Crane travel wheel, driven, running on a rail head up to 55 mm wide whose top lies 62.5 mm below the axle. Measure from the wheel's middle, z along the axle.

It turns on two sealed ball bearings, 60 x 110 x 22 with 1.5 mm corners, whose outer faces lie at z ±35.5. Their outer rings turn with the wheel; the inner rings sit on fixed hubs that end at z ±17.5. The shaft is DIN 5480, 35 x 2 x 30 x 16, and gives 450 N m.

The housing's side walls stand at z ±41 outside radius 63 and at ±36.5 inside radius 55. Its room round the wheel has a radius of 76 mm.

Loads are 49 kN on the tread and 5 kN against a flange. Flange wear must show without measuring. We build 10,000 a year to a tight cost, in dusty halls.

A 110 mm bearing under a tread of 124.9 mm leaves a rim only 7.5 mm thick, so the iron has to be tough. I take ductile GJS-600, sand cast, turned in two set-ups and left unhardened for cost.

The tread is 60 mm wide between flanges of 150 mm, which keep the wheel on the rail. The bearing pockets are 109.97 mm for a press fit, because these rings turn under a fixed load. Their corner is the rim's root; its 1.2 mm radius is as round as the bearing's 1.5 mm corner safely allows.

Both faces are dished 4.5 mm to clear the thicker housing wall. The web is relieved behind the seals.

The spline is broached straight through a boss 33 mm long, 1 mm clear of each hub. A blind hole 4 mm deep in each flange breaks through when only 4 mm of flange is left.

The model, in FreeCAD:

```python
"""Wheel."""

import FreeCAD as App
import Part
from FreeCAD import Vector
from math import acos, cos, radians, sin, tan

TREAD_D, TREAD_W, FLANGE_D, WHEEL_W, FLANK, ROOT_R, RIM_R = 124.9, 60, 150, 80, 6, 3, 2.5
BEARING_W = 22
DISH_R, BEARING_SINK = (56, 64), 4.5  # the bearings lie sunk in dished faces
POCKET_D, RELIEF_D, RELIEF_DEPTH = 109.97, 98, 2  # 110 N7, with a cast relief behind the seal and the inner ring
POCKET_R = 1.2  # the rim's root, inside the bearing's corner
BOSS_D, BOSS_W, BOSS_DRAFT = 54, 33, 3
SPLINE_D, MODULE, TEETH, SPACE = 35, 2, 16, 3.65  # DIN 5480 N35 x 2 x 30 x 16 x 9H
SPLINE_BORE = SPLINE_D - 2 * MODULE
WEAR_AT, WEAR_D, WEAR_DEPTH = 68, 6, 4  # a flange that is worn to half breaks through here


def slope(length, angle):
    return length * tan(radians(angle))


def spline_flank(count):
    """Points on the involute flank of a tooth space that lies along x, from the bore outward."""
    pitch_r, pressure, start = MODULE * TEETH / 2, radians(30), SPLINE_BORE / 2 - 0.1
    half = SPACE / (2 * pitch_r) + tan(pressure) - pressure
    points = []
    for r in (start + (SPLINE_D / 2 - start) * k / (count - 1) for k in range(count)):
        roll = acos(pitch_r * cos(pressure) / r)
        angle = half - tan(roll) + roll
        points.append(Vector(r * cos(angle), r * sin(angle), 0))
    return points


def spline():
    """The tooth spaces, as solids through the whole width."""
    flank = spline_flank(3)
    other = [Vector(p.x, -p.y, 0) for p in flank]
    outline = Part.Wire([
        Part.Arc(*flank).toShape(),
        Part.Arc(flank[-1], Vector(SPLINE_D / 2, 0, 0), other[-1]).toShape(),
        Part.Arc(*reversed(other)).toShape(),
        Part.makeLine(other[0], flank[0]),
    ])
    outline.translate(Vector(0, 0, -WHEEL_W / 2))
    space = Part.Face(outline).extrude(Vector(0, 0, WHEEL_W))
    return [space.rotated(Vector(0, 0, 0), Vector(0, 0, 1), 360 * i / TEETH) for i in range(TEETH)]


def rim():
    """Corners of the running profile from the middle outward: radius, z and the rounding."""
    flank = TREAD_W / 2 + slope((FLANGE_D - TREAD_D) / 2, FLANK)
    return [(TREAD_D / 2, TREAD_W / 2, ROOT_R), (FLANGE_D / 2, flank, RIM_R), (FLANGE_D / 2, WHEEL_W / 2, RIM_R)]


def web():
    """Corners of the cast relief between the bearing's shoulder and the boss: radius, z and the rounding."""
    floor = WHEEL_W / 2 - BEARING_SINK - BEARING_W - RELIEF_DEPTH
    return [(RELIEF_D / 2 - RELIEF_DEPTH, floor, 3), (BOSS_D / 2 + slope(BOSS_W / 2 - floor, BOSS_DRAFT), floor, 3)]


def pocket():
    """The turned profile from the flange's face down to the bearing's shoulder: radius, z and, at the rim's root, the rounding."""
    face, r = WHEEL_W / 2, POCKET_D / 2
    mouth = face - BEARING_SINK
    return [(DISH_R[1], face), (DISH_R[0], mouth), (r, mouth - 1), (r, mouth - BEARING_W, POCKET_R), (RELIEF_D / 2, mouth - BEARING_W)]


def boss():
    """The boss's turned face and the lead-in of the spline: radius and z."""
    return [(BOSS_D / 2, BOSS_W / 2), (SPLINE_D / 2 + 0.5, BOSS_W / 2), (SPLINE_BORE / 2, BOSS_W / 2 - 1.5)]


def profile(corners):
    """Closed wire in the XZ plane through corners of radius, z and, where there is one, the rounding."""
    points = [Vector(c[0], 0, c[1]) for c in corners]
    bends = []  # a sharp corner's point, or the three points of a rounding's arc
    for i, corner in enumerate(corners):
        p = points[i]
        if len(corner) == 2:
            bends.append([p])
            continue
        radius = corner[2]
        back = (points[i - 1] - p).normalize()
        ahead = (points[(i + 1) % len(points)] - p).normalize()
        half = back.getAngle(ahead) / 2
        reach = radius / tan(half)
        middle = p + (back + ahead).normalize() * (radius / sin(half) - radius)
        bends.append([p + back * reach, middle, p + ahead * reach])
    edges = []
    for i, bend in enumerate(bends):
        edges.append(Part.makeLine(bends[i - 1][-1], bend[0]))
        if len(bend) == 3:
            edges.append(Part.Arc(*bend).toShape())
    return Part.Wire(edges)


face = WHEEL_W / 2
upper = rim() + pocket() + web() + boss()
lower = [(r, -z, *rounding) for r, z, *rounding in reversed(upper)]
section = Part.Face(profile(upper + lower))
wheel = section.revolve(Vector(0, 0, 0), Vector(0, 0, 1), 360)
wheel = wheel.cut(spline())
wheel = wheel.cut([
    Part.makeCylinder(WEAR_D / 2, WEAR_DEPTH, Vector(0, WEAR_AT, face - WEAR_DEPTH)),
    Part.makeCylinder(WEAR_D / 2, WEAR_DEPTH, Vector(0, WEAR_AT, -face)),
])

result = wheel
Part.show(result)
```
